A small flying toy senses walls by infrared echoes that arrive level, from any side. One receiver, facing up on the toy's axis, has to catch them all. Your part covers it and brings the echoes down to it.

Take the hub's top face as zero, in mm. The receiver's own lens, 4 across, ends 4.9 above it. The hub has a 28.5 hole under your part. On the hole's edge are two wells, 3.3 across, at radius 13.4 and opposite each other. A 1.4 screw comes up each well from a circuit board below, and its tip ends 0.8 under the face; the wells' floors are 4.3 under it. These screws hold your part, the hub and the board together.

An aerial wire curls inside at radius 9.5, 4 above the face. Propellers sweep past outside radius 16.5, about 9 up. The toy falls often. We need 100,000 a year.

One cone can serve all sides. I sink a 4 mm well into the top, ending in a 45° cone above the receiver. Level light inside the plastic meets the cone at 45° and turns straight down. Polypropylene, with an index of about 1.49, reflects totally beyond 42°, so there is no coating to apply. The margin is only 3°, so the cone must be polished and the range tested. Flat facets on the shell would use up more than that: level light that enters 9.5 mm up would leave the shell rising 6°, meet the cone at about 41°, and mostly leak out. So the outside is a smooth ball, round the same centre as the hollow; the light then rises less than 2° and meets the cone at 43° or more, which leaves a margin of 1°.

Clarified polypropylene is less clear than acrylic, but it takes thread-forming screws and falls without cracking. It is injection moulded in a polished tool, and a pin forms the cone.

The shell is a smooth half ball of 15.5 mm radius, hollow to 14.5. It leaves room for the aerial and, seen from above, stays 1 mm clear of the propellers' sweep. Two 3 mm bosses reach down the wells to their floors, so each screw reaches 3.5 mm into the plastic.

The model, in CadQuery:

```python
"""Lens."""

from math import radians, tan
import cadquery as cq

WALL = 0.7
DRAFT = 1.0
LONG_DRAFT = 0.6  # on ribs, bosses and deep tubes
PILOT_D = 1.1
PILOT_DEPTH = 4.8
CLEAR_D = 1.5
BOSS_D = 3.0
HUB_TOP = 43.0
LENS_R, LENS_IN_R = 15.5, 14.5
PRISM_WELL_D, PRISM_Z = 4.0, 8.0  # the conical floor of this well mirrors level echoes down on the receiver
BOARD_T = 0.8
BOARD_Z = 37.2
BOARD_TOP = BOARD_Z + BOARD_T
BOARD_SCREW_R = 13.4
BOARD_SCREW_ANGLE = 22.5


def lean(height, draft=DRAFT):
    """How far a drafted wall moves over that height."""
    return abs(height) * tan(radians(draft))


def turned(*corners):
    """A solid turned about Z from the (radius, z) corners of its half section."""
    return cq.Workplane("XZ").polyline(corners).close().revolve(360, (0, 0, 0), (0, 1, 0))


def pin(d, root, tip, draft=LONG_DRAFT, lead=0.0):
    """A drafted round boss or hole about Z, d across at its root; lead chamfers its tip."""
    r = d / 2 - lean(tip - root, draft)
    end = [(r, tip - lead * (1 if tip > root else -1)), (r - lead, tip)] if lead else [(r, tip)]
    return turned((0, root), (d / 2, root), *end, (0, tip))


def pilot(face):
    """The hole for a screw that enters that face from below, with its lead-in."""
    r, lead = PILOT_D / 2, (CLEAR_D - PILOT_D) / 2
    return turned(
        (0, face),
        (r + lead, face),
        (r, face + lead),
        (r - lean(PILOT_DEPTH, LONG_DRAFT), face + PILOT_DEPTH),
        (0, face + PILOT_DEPTH),
    )


def prism_well():
    """A bore from the top that ends in a 45 degree cone; light that is level inside the plastic meets it past the critical angle."""
    r, tip, top = PRISM_WELL_D / 2, PRISM_Z + WALL, LENS_R + WALL
    return turned((0, tip), (r, tip + r), (r + lean(top - tip - r), top), (0, top))


def at_board_screws(part):
    """A copy of the part at each board screw."""
    return (
        cq.Workplane("XY")
        .polarArray(BOARD_SCREW_R, BOARD_SCREW_ANGLE, 360, 2)
        .eachpoint(lambda loc: part.val().moved(loc))
    )


def make_lens():
    foot = BOARD_TOP + WALL - HUB_TOP
    bosses = (
        pin(PRISM_WELL_D + 2 * WALL + 2 * lean(LENS_R - PRISM_Z), LENS_R, PRISM_Z, DRAFT)
        .union(at_board_screws(pin(BOSS_D + 2 * lean(LENS_R, LONG_DRAFT), LENS_R, 0)))
        .intersect(cq.Workplane("XY").sphere(LENS_IN_R + WALL / 2))
        .union(at_board_screws(pin(BOSS_D, 0, foot, lead=0.2)))
    )
    return (
        cq.Workplane("XY")
        .sphere(LENS_R, angle1=0)  # smooth, round the hollow's centre: facets would tilt level light out of the cone's reach
        .cut(cq.Workplane("XY").sphere(LENS_IN_R))
        .union(bosses)
        .cut(prism_well())
        .cut(at_board_screws(pilot(foot)))
    )


result = make_lens()
```
